Under a laser cutter's bed, hoppers guide slag and offcuts into trays. This wall closes the end of a hopper where two extraction ducts pass through. Datum: machine centreline and floor.
- Two sloping sheets are welded to it. Their outer faces run from 745 out at height 690, down to 745 at 660, in to 230 at 337, and down to 317.
- It is welded to the face of a cross member that spans heights 620 to 700. The member's corners have a radius of 9, so the face is flat from 629 to 691.
- Two ducts of 150 outside diameter pass at 110 either side of centre, height 400. They are 3000 long and slide in from the rear, through five such walls, after the hoppers are in place.
- Frame tubes stand 750 out, above 620. Tray rims pass below at 311.
- Hot slag, smoke and light knocks. The ducts, 13 kg each, and the sloping sheets, 6 kg each, are held by the hoppers' end walls alone; no other load.
- 1000 a year.

Besides falling scrap, this wall carries only its share of the ducts and sloping sheets. Even two of each, 38 kg or about 370 N, would put less than 0.2 N/mm² on its section of 1498 x 1.5 mm at the cross member, so 1.5 mm DC01 is enough, laser-cut flat and painted with the frame. The outline follows the two slopes but stands 4 mm further out sideways, about 2 mm measured square to the slope, which gives a ledge for a small fillet weld along each sloping sheet. At the top that puts it 749 mm out, 1 mm short of the frame tubes. The upper edge stops at 690, so the wall laps the cross member by 70 mm and leaves 1 mm of its flat face free. A small fillet weld runs on to the start of the rounded corner, which falls away by only 0.1 mm over the next 1.5 mm.

The duct holes are 152 mm, which leaves 1 mm all round and can still be welded shut. Holes of 150.4 mm would leave 0.2 mm: too little to slide a 3 m duct through five walls, as walls welded into a frame stray by about 1 mm, and a rolled duct's diameter by some tenths. For the same reason, a straight dummy duct of 151 mm lines up the walls while the hoppers are welded in. Below each hole a strip 7 mm high remains, so the ring round the duct is unbroken. The lower edge at 317 clears the tray rims by 6 mm.

The model, in OpenSCAD:

```openscad
// Hopper wall.

$fn = 96;

SKIN = 1.5;
SIDES = [1, -1];  // right, left
HOPPER = [[745, 690], [745, 660], [230, 337], [230, 317]];  // x and z of one sloping sheet's outer face
DUCT_D = 150;
DUCT_X = 110;
DUCT_Z = 400;

function symmetric(half) =
    concat(half, [for (i = [len(half) - 1 : -1 : 0]) [-half[i][0], half[i][1]]]);

module hopper_front() {
    polygon(symmetric([for (p = HOPPER) [p[0] + 4, p[1]]]));
}

rotate([90, 0, 0])
    linear_extrude(SKIN, center = true)
        difference() {
            hopper_front();
            // each duct slides through five walls
            for (s = SIDES)
                translate([s * DUCT_X, DUCT_Z])
                    circle(d = DUCT_D + 2);
        }
```
